- Closes a 5 mm hole at the top of a pressure gauge's case. It is pulled out by hand to let air in when cold has lowered the pressure inside, and then pushed back.
- The hole goes through 1 mm steel sheet, curved to 100 mm outside diameter.
- Tight against hosing (IP65), outdoors, -40 to +60 °C.
- Pressure: 0.21 bar of suction at -40 °C, or 0.021 × 19.6 = 0.4 N inward. If the gauge bursts inside, 0.5 bar pushes out with 0.05 × 19.6 = 1 N.
- A moving tube lies below the hole, so stay within 5 mm of the case's outer surface.
- Only the outside can be reached.
- 40,000 a year.

It must seal a plain hole, go in and out by hand, and stay put against 1 N. One compression-moulded piece of low-temperature NBR does all three.

- **Neck:** 5.4 mm in the 5 mm hole, so the rubber is squeezed by 0.2 mm all round and seals on the sheet's edge.
- **Barb:** 6.2 mm across, it catches 0.6 mm of sheet on each side. It begins 1 mm below the head, which is the sheet's thickness.
- **Hollow stem:** a 2.8 mm bore lets the barb fold inward as it passes the hole. The bore is closed at the head, so nothing leaks through.
- **Tip:** it starts at 4.6 mm, smaller than the hole, and widens to the barb, so it finds its own way in. At 3.5 mm long the stem stays clear of the tube.
- **Head:** 8 mm across, it covers 1.5 mm round the hole, stops the plug from being sucked in and gives an edge to lift. The rim is 0.8 mm thick so that it fills in the mould.

The part in FreeCAD (millimetres):

```python
"""Fill plug."""

import math

import FreeCAD as App
import Part
from FreeCAD import Vector

CASE_T = 1
PLUG_D, PLUG_H, PLUG_RIM_H = 8, 1, 0.8  # the rim is thick enough to mould
PLUG_NECK_D, PLUG_BARB_D, PLUG_BARB_H, PLUG_TIP_D, PLUG_BORE, PLUG_L = 5.4, 6.2, 0.5, 4.6, 2.8, 3.5  # hollow, so that the barb folds in

neck_r, barb_r = PLUG_NECK_D / 2, PLUG_BARB_D / 2
points = [Vector(x, 0, z) for x, z in (
    (0, PLUG_H), (0, 0), (PLUG_BORE / 2, 0), (PLUG_BORE / 2, -PLUG_L), (PLUG_TIP_D / 2, -PLUG_L),
    (barb_r, -CASE_T - PLUG_BARB_H), (barb_r, -CASE_T), (neck_r, -CASE_T), (neck_r, 0), (PLUG_D / 2, 0), (PLUG_D / 2, PLUG_RIM_H))]

# the domed top is level at the axis
dome_h = PLUG_H - PLUG_RIM_H
dome_r = ((PLUG_D / 2) ** 2 + dome_h ** 2) / (2 * dome_h)
half_angle = math.asin(PLUG_D / 2 / dome_r) / 2
dome_mid = Vector(dome_r * math.sin(half_angle), 0, PLUG_H - dome_r * (1 - math.cos(half_angle)))
dome = Part.Arc(points[-1], dome_mid, points[0]).toShape()

profile = Part.Face(Part.Wire(Part.makePolygon(points).Edges + [dome]))
plug = profile.revolve(Vector(0, 0, 0), Vector(0, 0, 1), 360)

result = plug
Part.show(result)
```
